- 80 a year, for the long walls inside a drone's sample box.
- The panel slows heat through the wall and pads the jar.
- Datum: the box's inside floor, z = 0. The walls lean outwards by 1 degree going up.
- The long wall is flat over 240 mm between its corner radii. A 5.4 mm radius joins it to the floor.
- The lid's lip comes down to z = 131.
- Panels on the short walls end against this one. Their inner faces are 232.2 mm apart at z = 6 and 236.5 mm at z = 128.
- The rings that hold the jar leave 32 mm free beside the long wall.
- No load but knocks; the panel is bonded to an ABS wall 1.6 mm thick.

This is a flat panel cut by laser from 10 mm foam sheet, so no tool is needed. Ten millimetres of foam insulates some thirty times better than the ABS wall alone, and leaves 22 mm free beside the jar's rings.

The outline is a slight trapezoid: 236 mm long at the bottom and 240.3 at the top, since the end walls lean apart by a degree each. It therefore reaches about 1.9 mm past the inner faces of the end panels over its whole height, and no bare corner is left. It also keeps to the flat part of the wall, to within 0.2 mm at the top corners, so it bonds fully.

The height is 122 mm. Set 6 mm above the floor, it clears the bottom radius and ends 3 mm under the lid's lip, so the lid never presses on it. Both long walls take the same piece.

The part in OpenSCAD (millimetres):

```openscad
// Side liner, drawn flat: y runs up the wall, and the face at z = 0 is bonded to it.
//
// The origin is the middle of that face, 67 mm above the box's inside floor.

$fn = 96;

BOX_L = 260;
BOX_CORNER = 10;
TUB_DRAFT = 1;  // the walls lean in towards the bottom
LINER_T = 10;
LINER_H = 122;

length = BOX_L - 2 * BOX_CORNER - 4;
height = LINER_H;
lean = TUB_DRAFT;

flare = height * tan(lean);

module panel() {
    linear_extrude(height = LINER_T)
        polygon([
            [length / 2 + flare, height / 2],
            [-length / 2 - flare, height / 2],
            [-length / 2, -height / 2],
            [length / 2, -height / 2]
        ]);
}

panel();
```
